It closes a servo motor's rear, and holds bearing, brake, encoder and sockets. From the housing's rear face, z runs rearward; y is up from the shaft.

- Housing: bore 127 mm; four M6 at (±60.5, ±37); 5 mm pin, 4 mm out, at (−37, −60.5).
- Bearing: 52 × 15 mm from z = 4, 480 N across. It slides as the motor warms, on a spring and shim 2.9 mm high together, and mustn't creep round.
- Brake: face at z = 0, 58 mm register, three M5 on an 80 mm circle, 23 N m.
- Encoder arm: M3 at (±34, 0), z = 27.
- Earth screw: M4 at (−21.9, 26), z = 27; clip of the encoder's cable: M4 at (21.9, 26), z = 27.
- Sockets on a flat at y = 69: power at x = −16.5, z = 27, four M4 in a 32 mm square; feedback at x = 22.5, z = 25, four M3 in a 22.6 mm square. Leads come from the winding.
- Lid: face z = 58, 106 mm spigot, four M4 on a 114 mm circle.
- IP65; 10,000 a year.

A heavy socket block stands beside a drum wall little over 3 mm thick near its mouth. Gravity die casting in A356 suits such mixed sections, and one slide forms the ways down from the sockets.

The bearing seat has 0.02 mm of play so that the ring can slide. A groove 2 mm wide and 1.28 mm deep takes an O-ring that grips the ring against creep. Behind it, a floor at z = 21.9 backs the shim and spring. Three ribs run across the chamber and tie this hub to the drum.

The brake's pad and register are turned with the bearing seat, which keeps brake and shaft in line. Its screws enter from the chamber side through a 5 mm wall.

A curved window, 10.5 mm high, leads the wires from the winding up to the power socket. The sockets' threads are blind, so no water passes them. Posts at z = 27 carry the encoder's arm, an earth screw and a cable clip.

The part in build123d (millimetres):

```python
"""Rear shield."""

import functools
import math
from build123d import *

def on_circle(d, *angles):
    return [(d / 2 * math.cos(math.radians(a)), d / 2 * math.sin(math.radians(a))) for a in angles]


FRAME = 140
FLANGE_T = 17
HOUSING_L = 157
CHAMBER_L = 58
HOUSING_END = -FLANGE_T - HOUSING_L
FLAT_W, WAIST_D, WAIST_BLEND, EDGE_R = 92, 137, 6, 1
STOCK = 1.2
DRAFT, POCKET_DRAFT, CAST_BLEND = 1, 3, 1.5
LEAD = 0.5  # lead-in chamfer
RAMP_L, RAMP_H = 1.5, 0.6  # lead-in for seals, bearings and press fits
SPIGOT_PLAY = 0.08
SLIDE_PLAY = 0.02
TAP_DRILL = {3: 2.5, 4: 3.3, 5: 4.2, 6: 5, 12: 10.2}
CLEAR = {3: 3.4, 4: 4.5, 5: 5.5, 6: 7}  # ISO 273; coarse for M6, as the extruded ports stray 0.3
DRILL_POINT = 140
SCREW_X, SCREW_Y = 60.5, 37
SHIELD_SCREWS = [(SCREW_X, SCREW_Y), (-SCREW_X, SCREW_Y), (-SCREW_X, -SCREW_Y), (SCREW_X, -SCREW_Y)]
SCREW_GRIP = 8
PIN_SLOT_W, PIN_SLOT_L, PIN_DEPTH = 5.1, 7, 4.5  # along the radius, so that the spigot alone centres
REAR_REGISTER = 127
SPIGOT_L = 8
GLAND_W = 2.7
GLAND_DEPTH = 1.55
GLAND_AT = 3
PLATE_T, PAD_FROM = 5, 28
DRUM_D, DRUM_DRAFT = 115.6, 1.5
LID_PCD, EAR_D, EAR_BLEND = 114, 8.6, 3
LID_SCREWS = on_circle(LID_PCD, 45, 135, 225, 315)
LUG_W, LUG_GAP, LUG_L = 6.5, 5.5, 28.5
BLOCK_W, BLOCK_L, BLOCK_EDGE = 76, 47.5, 2
SEAT_Y, SEAT_FROM = 69, 6.5
CHAMBER_D, LID_REGISTER_L = 106, 7
PRY_D, PRY_DEPTH, PRY_LAND = 12, 1.5, 1  # notches for a blade under the lid's rim, outside its seal
PRY_NOTCHES = on_circle(CHAMBER_D + 2 * PRY_LAND + PRY_D, 90, 270)
REAR_SPIGOT_ID = 119
REAR_OD = 52
REAR_W = 15
REAR_AT = 4
WAVE_H = 2.4
SHIM_T = 0.5
REAR_FLOOR = REAR_AT + REAR_W + WAVE_H + SHIM_T
CREEP_AT = 13.5
CREEP_W = 2
CREEP_DEPTH = 1.28
REAR_HUB_D, REAR_HUB_L, REAR_HUB_HOLE = 61, 25, 42
BRAKE_PAD_D, WALL_FROM = 90, 1
HUB_RIBS, HUB_RIB_W, HUB_RIB_END = (0, 50, 130), 3, 11
POST_D, ARM_SPAN, ARM_AT = 8, 68, 27
ARM_SCREWS = [(ARM_SPAN / 2, 0), (-ARM_SPAN / 2, 0)]
CLIP_POST, EARTH = on_circle(ARM_SPAN, 50, 130)
POSTS = [*ARM_SCREWS, CLIP_POST, EARTH]
WINDOW_R, WINDOW_ARC, WINDOW_H, WINDOW_L = 53, 56, 10.5, 43  # way of the leads
THREAD_L = {3: 8, 4: 11, 5: 11}  # blind threads in the shields
DRILL_L = {3: 10, 4: 13.5, 5: 13.5}
SEAT_THREAD, SEAT_DRILL = 7.5, 9  # blind, so the seat stays tight
BRAKE_D = 96
BRAKE_PCD = 80
BRAKE_REGISTER = 58
BRAKE_RECESS = 2.3
BRAKE_SCREWS = on_circle(BRAKE_PCD, 30, 150, 270)
POWER_X = -201
POWER_Y = 16.5
POWER_HOLES = 32
POWER_BORE = 28
SIGNAL_X = -199
SIGNAL_Y = -22.5
SIGNAL_HOLES = 22.6
SIGNAL_BORE = 17


def slope(degrees):
    return math.tan(math.radians(degrees))


def outline(points, plane=Plane.XY):
    """A closed outline through (u, v) or (u, v, corner radius)."""
    with BuildSketch() as sketch:
        with BuildLine():
            Polyline(*[p[:2] for p in points], close=True)
        make_face()
        for u, v, radius in [p for p in points if len(p) == 3]:
            fillet(sketch.vertices().sort_by_distance((u, v, 0))[0], radius)
    face = sketch.face()
    return plane * (face if face.normal_at().Z > 0 else -face)


def half_section(points):
    """The (r, z) section of a round piece."""
    return outline(points, Plane.XZ)


def ring_section(inner, outer, low, high, edge=0):
    """The section of a ring between two diameters, with broken edges."""
    with BuildSketch(Plane.XZ) as sketch:
        with Locations(((inner + outer) / 4, (low + high) / 2)):
            Rectangle((outer - inner) / 2, abs(high - low))
        if edge:
            chamfer(sketch.vertices(), edge)
    return sketch.sketch


def arc(radius, middle, span):
    return Edge.make_circle(radius, start_angle=middle - span / 2, end_angle=middle + span / 2)


def drilled(d, depth, thread=0, thread_l=0):
    """A blind hole down from z = 0 with its drill point; a thread is drawn at its major diameter."""
    mouth = [(thread / 2, 0), (thread / 2, -thread_l), (d / 2, -thread_l)] if thread else [(d / 2, 0)]
    with BuildPart() as hole:
        revolve(half_section([(0, 0), *mouth, (d / 2, -depth), (0, -depth - d / 2 / slope(DRILL_POINT / 2))]), Axis.Z)
    return hole.part


def tapped(m):
    return drilled(TAP_DRILL[m], DRILL_L[m], m, THREAD_L[m])


def pin_slot(x, y):
    """Along the radius through a spring pin's place."""
    with BuildSketch() as sketch:
        with Locations((x, y)):
            SlotOverall(PIN_SLOT_L, PIN_SLOT_W, rotation=math.degrees(math.atan2(y, x)))
    return sketch.sketch


def frame_outline():
    """Four flats, with the corners hollowed for the mounting screws."""
    with BuildSketch() as sketch:
        Rectangle(FRAME, FLAT_W)
        Rectangle(FLAT_W, FRAME)
        Circle(WAIST_D / 2)
        fillet([v for v in sketch.vertices() if abs(math.hypot(v.X, v.Y) - WAIST_D / 2) < 0.01], WAIST_BLEND)
        fillet([v for v in sketch.vertices() if max(abs(v.X), abs(v.Y)) > FRAME / 2 - 0.01], EDGE_R)
    return sketch.sketch


def eared_outline(d, ear):
    """A circle with four ears for the lid's screws."""
    with BuildSketch() as sketch:
        Circle(d / 2)
        with Locations(*LID_SCREWS):
            Circle(ear / 2)
        fillet([v for v in sketch.vertices() if abs(math.hypot(v.X, v.Y) - d / 2) < 0.01 and abs(v.Y) > 1], EAR_BLEND)
    return sketch.sketch


SOCKET_SEATS = [(-POWER_Y, HOUSING_END - POWER_X, POWER_BORE, POWER_HOLES, 4), (-SIGNAL_Y, HOUSING_END - SIGNAL_X, SIGNAL_BORE, SIGNAL_HOLES, 3)]


def square(size):
    return [(a * size / 2, b * size / 2) for a, b in ((1, 1), (-1, 1), (-1, -1), (1, -1))]


def chamber_room():
    """The encoder chamber as cored, round the bearing hub."""
    mouth, top = CHAMBER_D / 2 - STOCK, CHAMBER_L + STOCK
    with BuildPart() as room:
        revolve(half_section([(0, top), (mouth, top), (mouth - 1, HUB_RIB_END, 1), (REAR_HUB_D / 2 + 0.6, HUB_RIB_END, 1),
                              (REAR_HUB_D / 2, REAR_HUB_L, 1.5), (0, REAR_HUB_L)]), Axis.Z)
    return room.part


def socket_cores(above=2):
    """The two ways from the socket seat down into the chamber."""
    with BuildPart() as cores:
        for x, z, d, _, _ in SOCKET_SEATS:
            with BuildSketch(Plane((x, SEAT_Y + above, z), z_dir=(0, -1, 0))):
                Circle(d / 2 + above * slope(2))
            extrude(amount=above + 28, taper=2)
    return cores.part


def lead_window():
    """The room under both sockets, open to the winding."""
    with BuildPart() as window:
        with BuildSketch(Plane.XY.offset(-STOCK)):
            SlotArc(arc(WINDOW_R, 90, WINDOW_ARC), WINDOW_H)
        extrude(amount=WINDOW_L, taper=1.5)
        fillet(window.edges().group_by(Axis.Z)[-1], 1.5)
    return window.part


def hub_pockets():
    """The pockets between the ribs that tie the bearing hub to the drum."""
    with BuildPart() as pockets:
        with BuildSketch(Plane.XY.offset(HUB_RIB_END)) as ring:
            Circle(CHAMBER_D / 2 - 3.4)
            Circle(REAR_HUB_D / 2 + 1.7, mode=Mode.SUBTRACT)
            with Locations(*[Rot(0, 0, a) for a in HUB_RIBS]):
                Rectangle(FRAME, HUB_RIB_W, mode=Mode.SUBTRACT)
            with Locations(*POSTS):
                Circle(POST_D / 2 + 1.5, mode=Mode.SUBTRACT)
            fillet(ring.vertices(), 2)
        extrude(amount=PLATE_T - HUB_RIB_END, taper=POCKET_DRAFT)
        fillet(pockets.edges().group_by(Axis.Z)[0], 1)
    return pockets.part


@functools.cache
def rear_shield_casting():
    """As cast; z = 0 is the finished face on the housing."""
    parting, tip, spigot = Plane.XY.offset(-STOCK), -SPIGOT_L - STOCK, REAR_REGISTER / 2 + STOCK
    with BuildPart() as casting:
        # drum with four screw ribs
        extrude(parting * eared_outline(DRUM_D, EAR_D + 2 * CHAMBER_L * slope(DRUM_DRAFT)), CHAMBER_L + 2 * STOCK, taper=DRUM_DRAFT)
        # block for the sockets
        with BuildSketch(parting):
            RectangleRounded(BLOCK_W, FRAME / 2, BLOCK_EDGE + 1.5, align=(Align.CENTER, Align.MIN))
        block = extrude(amount=BLOCK_L + STOCK, taper=DRAFT, mode=Mode.PRIVATE)
        add(block.fillet(BLOCK_EDGE, block.edges().group_by(Axis.Z)[-1]))
        # a pair of lugs on each side and underneath
        with BuildSketch(parting):
            with PolarLocations(FRAME / 2, 3, 180, 270):
                with GridLocations(0, LUG_W + LUG_GAP, 1, 2):
                    Rectangle(16, LUG_W, align=(Align.MAX, Align.CENTER))
        lugs = extrude(amount=LUG_L + STOCK, taper=DRAFT, mode=Mode.PRIVATE)
        add([lug.fillet(EDGE_R, lug.edges().group_by(Axis.Z)[-1]) for lug in lugs.solids()])
        fillet(casting.edges().filter_by(lambda edge: edge.is_interior), CAST_BLEND)
        # plate, thinner between the screw pads and the lugs
        with BuildPart():
            extrude(parting * frame_outline(), SCREW_GRIP + STOCK, taper=DRAFT)
            near = LUG_GAP / 2 + LUG_W - 1
            for turn in (90, 180, 270):
                for side in (-1, 1):
                    recess = [(side * near, SCREW_GRIP + 1), (side * near, PLATE_T), (side * PAD_FROM, PLATE_T, 1.5), (side * (PAD_FROM + 1), SCREW_GRIP + 1)]
                    extrude(outline(recess, Plane.XZ.rotated((0, 0, turn))), -FRAME, mode=Mode.SUBTRACT)
        # stock on the socket seat
        with BuildSketch(Plane((0, SEAT_Y - 1, (SEAT_FROM + BLOCK_L - 1) / 2), x_dir=(1, 0, 0), z_dir=(0, 1, 0))):
            RectangleRounded(BLOCK_W - 5, BLOCK_L - SEAT_FROM - 2, BLOCK_EDGE)
        extrude(amount=1 + STOCK, taper=POCKET_DRAFT)
        # spigot, and the wall inside it with the brake's pad
        revolve(half_section([(0, 0), (spigot + 2, 0), (spigot + 2, -STOCK), (spigot + 0.25, -STOCK, 0.8), (spigot, tip), (0, tip)]), Axis.Z)
        seat, hole = REAR_OD / 2 - STOCK, REAR_HUB_HOLE / 2 - STOCK
        revolve(half_section([(0, tip), (REAR_SPIGOT_ID / 2 + 0.3, tip), (REAR_SPIGOT_ID / 2 - 0.3, WALL_FROM, 0.8), (BRAKE_PAD_D / 2 + 1, WALL_FROM, 1),
                              (BRAKE_PAD_D / 2, -STOCK), (seat, -STOCK), (seat - 0.8, REAR_FLOOR - STOCK, 0.8), (hole, REAR_FLOOR - STOCK),
                              (hole - 0.4, REAR_HUB_L), (0, REAR_HUB_L)]), Axis.Z, mode=Mode.SUBTRACT)
        add(chamber_room(), mode=Mode.SUBTRACT)
        add(hub_pockets(), mode=Mode.SUBTRACT)
        # posts for the torque arm, the earth screw and the cable clip
        for x, y in POSTS:
            post = [(0, HUB_RIB_END), (POST_D / 2 + 1.4, HUB_RIB_END), (POST_D / 2 + 0.7, HUB_RIB_END + 0.3, 0.8), (POST_D / 2, ARM_AT + STOCK), (0, ARM_AT + STOCK)]
            revolve(Pos(x, y) * half_section(post), Axis((x, y, 0), (0, 0, 1)))
        add(socket_cores(), mode=Mode.SUBTRACT)
        add(lead_window(), mode=Mode.SUBTRACT)
    return casting.part


REAR_SPIGOT_R = (REAR_REGISTER - SPIGOT_PLAY) / 2
REAR_SPIGOT_CUT = [(REAR_SPIGOT_R - LEAD, -SPIGOT_L), (REAR_SPIGOT_R, -SPIGOT_L + LEAD), (REAR_SPIGOT_R, 0)]
REAR_SEAT_R = (REAR_OD + SLIDE_PLAY) / 2  # G6: the bearing slides as the motor warms
BRAKE_SEAT = [(BRAKE_REGISTER / 2 + LEAD, 0), (BRAKE_REGISTER / 2, LEAD), (BRAKE_REGISTER / 2, BRAKE_RECESS)]
REAR_SEAT = [(REAR_SEAT_R + LEAD, BRAKE_RECESS), (REAR_SEAT_R, BRAKE_RECESS + 2 * LEAD), (REAR_SEAT_R, REAR_FLOOR), (REAR_HUB_HOLE / 2, REAR_FLOOR), (REAR_HUB_HOLE / 2, REAR_HUB_L + 1)]
LID_SEAT = [(CHAMBER_D / 2 + RAMP_H, CHAMBER_L), (CHAMBER_D / 2, CHAMBER_L - RAMP_L), (CHAMBER_D / 2, CHAMBER_L - LID_REGISTER_L), (CHAMBER_D / 2 - 2, CHAMBER_L - LID_REGISTER_L - 2)]

with BuildPart() as shield:
    add(rear_shield_casting())
    # turned: housing face and spigot, brake pad, bearing seat, lid seat
    revolve(half_section([(0, -SPIGOT_L), *REAR_SPIGOT_CUT, (FRAME, 0), (FRAME, -SPIGOT_L - 2), (0, -SPIGOT_L - 2)]), Axis.Z, mode=Mode.SUBTRACT)
    revolve(ring_section(REAR_REGISTER - 2 * GLAND_DEPTH, FRAME, -GLAND_AT - GLAND_W, -GLAND_AT), Axis.Z, mode=Mode.SUBTRACT)
    revolve(half_section([(0, -2), (BRAKE_D / 2, -2), (BRAKE_D / 2, 0), *BRAKE_SEAT, *REAR_SEAT, (0, REAR_HUB_L + 1)]), Axis.Z, mode=Mode.SUBTRACT)
    revolve(ring_section(0, REAR_OD + 2 * CREEP_DEPTH, CREEP_AT, CREEP_AT + CREEP_W), Axis.Z, mode=Mode.SUBTRACT)
    revolve(half_section([(0, CHAMBER_L + 2), (FRAME, CHAMBER_L + 2), (FRAME, CHAMBER_L), *LID_SEAT, (0, LID_SEAT[-1][1])]), Axis.Z, mode=Mode.SUBTRACT)
    # milled: the pin's slot, socket seat, posts and pry notches
    extrude(pin_slot(-SCREW_Y, -SCREW_X), PIN_DEPTH, mode=Mode.SUBTRACT)
    with Locations((0, SEAT_Y, SEAT_FROM)):
        Box(FRAME, 5, CHAMBER_L, align=(Align.CENTER, Align.MIN, Align.MIN), mode=Mode.SUBTRACT)
    with Locations(*[(*p, ARM_AT) for p in POSTS]):
        Cylinder(POST_D / 2 + 1, 2, align=(Align.CENTER, Align.CENTER, Align.MIN), mode=Mode.SUBTRACT)
    with Locations(*[(*p, CHAMBER_L) for p in PRY_NOTCHES]):
        Hole(PRY_D / 2, PRY_DEPTH)
    # drilled and tapped
    with Locations(*SHIELD_SCREWS):
        Hole(CLEAR[6] / 2, SCREW_GRIP)
    with Locations(*[(*p, PLATE_T) for p in BRAKE_SCREWS]):
        Hole(CLEAR[5] / 2, PLATE_T + 1)
    with Locations(*[(*p, CHAMBER_L) for p in LID_SCREWS], (*EARTH, ARM_AT), (*CLIP_POST, ARM_AT)):
        add(tapped(4), mode=Mode.SUBTRACT)
    with Locations(*[(*p, ARM_AT) for p in ARM_SCREWS]):
        add(tapped(3), mode=Mode.SUBTRACT)
    for x, z, _, holes, m in SOCKET_SEATS:
        with Locations(*[Location((x + u, SEAT_Y, z + v), (-90, 0, 0)) for u, v in square(holes)]):
            add(drilled(TAP_DRILL[m], SEAT_DRILL, m, SEAT_THREAD), mode=Mode.SUBTRACT)

result = shield.part
```
